A suction pad hangs under a box-section arm by a cross pin, with one of these parts on each side of the arm.

Heights are from the pad plate's top, distances from the arm's centre line.
- Arm: 70 mm wide, from 25 to 75 mm high, with 5 mm corners.
- Pin: 12 mm, across the arm at 50 mm height. The pad must be able to give 3 mm toward the arm.
- Two M8 threads in the plate, 64 mm out and 20 mm to each side of the pin's axis.
- The plate's seat ends at a radius of 87.5 mm. A hose fitting leaves 40 mm free to each side of the pin's axis.
- Worst loads on one part, with half of the pads lost and the pane off centre: 2.0 kN at the pin, pulling the pad off; or 1.7 kN sideways from the arm's lower edge, 30 mm up, together with 1.2 kN at the pin.
- Wet sites; 1,600 a year.

An angle folded from one plate gives a foot for the screws and an upright for the pin, with no weld. It is S500MC, 5 mm thick and 70 mm wide, laser-cut and bent to an inside radius of 8 mm.

The side load governs: 1.7 kN x 30 mm and 1.2 kN x 25.5 mm add up to 82 N m at the screws. Over the 52 x 5 mm that remain at their holes that is about 375 MPa, 6% past the 355 MPa at which S355 yields. The screw heads clamp the foot there, but that is not enough to rely on in a lifter. Hence S500MC, which yields at 500 MPa, a third above that stress, and takes the same bend; it is still to be tested. The straight pull of 2.0 kN gives about 235 MPa.

The upright's inner face stands 36 mm out, 1 mm clear of the arm. Its slot is 12.2 mm wide and lets the pin travel from 50 down to 47 mm. Above the slot 12 mm of steel remain, and the upright narrows toward the pin, since little load is left there.

The foot ends 78 mm out, inside the plate's seat, with corners of 10 mm. Zinc plating protects the cut edges.

The model, in build123d:

```python
"""Pad bracket. The foot lies on z = 0, the plate's top, toward -y; the upright stands against y = 0.

y = 0 is 36 mm out from the arm's centre line, and -y points away from the arm. A name that ends in _H is a height above the glass.
"""

from build123d import *

CLEAR = {4: 4.5, 5: 5.5, 6: 6.6, 8: 9}  # ISO 273 clearance holes
BEAM_D = 50
BEAM_LOW_H = 47
BEAM_MID_H = BEAM_LOW_H + BEAM_D / 2
PLATE_T = 16
PLATE_LOW_H = 6
PLATE_TOP_H = PLATE_LOW_H + PLATE_T
BRACKET_T, BRACKET_BEND_R, BRACKET_L, BRACKET_IN, BRACKET_OUT, BRACKET_NOSE_R = 5, 8, 70, 36, 78, 16  # S500MC; at this thickness S355 would yield at the screw holes
PAD_SCREW = (20, 64)
PAD_PIN_FIT = 12.2
PAD_FLOAT = 3  # slots in the brackets let each pad give and roll, so that all four lips meet the glass


def sheet_bend(length, t, r):
    """A quarter bend along x that leaves a sheet on z = 0 at y = 0 and turns up at y = r."""
    with BuildPart() as bend:
        with BuildSketch(Plane.YZ):
            with Locations((0, r + t)):
                Circle(r + t)
                Circle(r, mode=Mode.SUBTRACT)
            Rectangle(r + t, r + t, align=Align.MIN, mode=Mode.INTERSECT)
        extrude(amount=length / 2, both=True)
    return bend.part


fold, foot, pin = BRACKET_T + BRACKET_BEND_R, BRACKET_OUT - BRACKET_IN, BEAM_MID_H - PLATE_TOP_H
with BuildPart() as bracket:
    with BuildSketch() as sole:
        with Locations((0, -fold)):
            Rectangle(BRACKET_L, foot - fold, align=(Align.CENTER, Align.MAX))
        fillet(sole.vertices().group_by(Axis.Y)[0], 10)
        with Locations(*[(x, BRACKET_IN - PAD_SCREW[1]) for x in (-PAD_SCREW[0], PAD_SCREW[0])]):
            Circle(CLEAR[8] / 2, mode=Mode.SUBTRACT)
    extrude(amount=BRACKET_T)
    with Locations((0, -fold)):
        add(sheet_bend(BRACKET_L, BRACKET_T, BRACKET_BEND_R))
    with BuildSketch(Plane.XZ) as upright:
        top = pin + BRACKET_NOSE_R + 2
        Polygon((-BRACKET_L / 2, fold), (BRACKET_L / 2, fold), (BRACKET_L / 2, pin / 2), (BRACKET_NOSE_R, top), (-BRACKET_NOSE_R, top), (-BRACKET_L / 2, pin / 2), align=None)
        fillet([v for v in upright.vertices() if v.Y > fold + 1], BRACKET_NOSE_R)
        with Locations((0, pin - PAD_FLOAT / 2)):
            SlotCenterToCenter(PAD_FLOAT, PAD_PIN_FIT, rotation=90, mode=Mode.SUBTRACT)
    extrude(amount=BRACKET_T)

result = bracket.part
```
